The pulley sits on the input of a strain wave reducer that turns a robot's waist, and must run at half the speed of the motor's 30-tooth HTD 3M pulley. The belt is 6 mm wide, and the motor's pulley has flanges. The reducer's input hub is 42 mm across and stands 6 mm out of the housing; its end face, the datum, has six M2.5 threads on a 35.5 mm circle. A cable tube, 27.1 mm outside, passes through the centre and turns only with the waist. The motor pulley's flange comes within 31 mm of the reducer's axis. Peak torque here is 1.9 N m, the speed 2,500 rpm, with quick reversals. It works in a closed, dry housing; 1,200 are needed a year.

Half speed from 30 teeth means 60 teeth, so the pulley is 56.5 mm across and passes the motor pulley's flange by 3 mm.

It turns 50 times as fast as the waist, so its inertia counts 2,500 times at the joint. That speaks for aluminium, here 7075-T6: turned, drilled and grooved.

To keep the belt's pull close to the reducer's bearings, the rim reaches back over the hub. A recess 42 mm across and 4 mm deep centres it there and leaves 2 mm to the housing. A web 3 mm thick lies on the hub's end. In all the pulley is 7 mm wide for the 6 mm belt, without flanges, as the motor's pulley guides it.

Six M2.5 screws through the web carry the torque: 1.9 / 0.01775 = 107 N, or 18 N each.

The 29.6 mm hole clears the cable tube by 1.2 mm all round.

The model, in FreeCAD:

```python
"""J1 pulley."""

import math
import FreeCAD as App
import Part
from FreeCAD import Vector

CLEARANCE = {2: 2.4, 2.5: 2.9, 3: 3.4, 4: 4.5, 5: 5.5, 6: 6.6, 8: 9}
BELT_PITCH = 3
BELT_LAND = 0.38
GROOVE_RADIUS, GROOVE_DEPTH, GROOVE_TIP, GROOVE_MOUTH = 0.95, 1.28, 0.3, 2.54  # root and tip radius, joined by flanks that open by about 10 degrees
BORE, HUB, HUB_PCD = 29, 42, 35.5  # the waist's reducer
PULLEY_WEB, PULLEY_WIDTH = 3, 7
EDGE = 0.3


def toward(start, angle, distance):
    a = math.radians(angle)
    return start + Vector(math.cos(a), math.sin(a), 0) * distance


def ring(pcd, count, z):
    return [toward(Vector(0, 0, z), 360 * k / count, pcd / 2) for k in range(count)]


def flipped(outline):
    return [Vector(p.x, -p.y, p.z) for p in reversed(outline)]


def pitch_radius(teeth):
    return teeth * BELT_PITCH / (2 * math.pi)


def pulley_blank(teeth):
    """The turned blank, with a lead-in chamfer on every outside corner."""
    bottom, top = -PULLEY_WEB, PULLEY_WIDTH - PULLEY_WEB
    outside = pitch_radius(teeth) - BELT_LAND
    bore, hub = (BORE + 0.6) / 2, HUB / 2
    section = [
        (bore + EDGE, bottom), (outside - EDGE, bottom),
        (outside, bottom + EDGE), (outside, top - EDGE),
        (outside - EDGE, top), (hub + EDGE, top),
        (hub, top - EDGE), (hub, 0),
        (bore + EDGE, 0), (bore, -EDGE),
        (bore, bottom + EDGE),
    ]
    points = [Vector(r, 0, z) for r, z in section]
    face = Part.Face(Part.makePolygon(points + points[:1]))
    return face.revolve(Vector(0, 0, 0), Vector(0, 0, 1), 360)


def groove(teeth, z):
    """The outline of the groove on the x axis: its root, the rounded tips of the two teeth, and the open air beyond."""
    outside, half = pitch_radius(teeth) - BELT_LAND, GROOVE_MOUTH / 2
    root = Vector(outside - GROOVE_DEPTH + GROOVE_RADIUS, 0, z)
    tip = Vector(math.sqrt((outside + 0.01 - GROOVE_TIP) ** 2 - half ** 2), half, z)

    # the flank touches the root circle and the tip circle on opposite sides
    span = tip - root
    normal = math.degrees(math.atan2(span.y, span.x) + math.acos((GROOVE_RADIUS + GROOVE_TIP) / span.Length))
    upper = [
        toward(root, normal, GROOVE_RADIUS),
        toward(tip, normal + 180, GROOVE_TIP),
        toward(tip, (normal + 180 + 360) / 2, GROOVE_TIP),
        toward(tip, 0, GROOVE_TIP),
        toward(tip, 0, GROOVE_TIP + 1),
    ]
    lower = flipped(upper)
    return Part.Wire([
        Part.Arc(lower[4], toward(root, 180, GROOVE_RADIUS), upper[0]).toShape(),
        Part.LineSegment(upper[0], upper[1]).toShape(),
        Part.Arc(upper[1], upper[2], upper[3]).toShape(),
        Part.LineSegment(upper[3], upper[4]).toShape(),
        Part.LineSegment(upper[4], lower[0]).toShape(),
        Part.LineSegment(lower[0], lower[1]).toShape(),
        Part.Arc(lower[1], lower[2], lower[3]).toShape(),
        Part.LineSegment(lower[3], lower[4]).toShape(),
    ])


def cut_grooves(part, teeth):
    """Cuts the belt's grooves round the part."""
    cutter = Part.Face(groove(teeth, -PULLEY_WEB - 1)).extrude(Vector(0, 0, PULLEY_WIDTH + 2))
    return part.cut([cutter.rotated(Vector(0, 0, 0), Vector(0, 0, 1), 360 * k / teeth) for k in range(teeth)])


teeth = 60

screws = [Part.makeCylinder(CLEARANCE[2.5] / 2, PULLEY_WEB + 2, spot) for spot in ring(HUB_PCD, 6, -PULLEY_WEB - 1)]
pulley = pulley_blank(teeth).cut(screws)
pulley = cut_grooves(pulley, teeth)

result = pulley
Part.show(result)
```
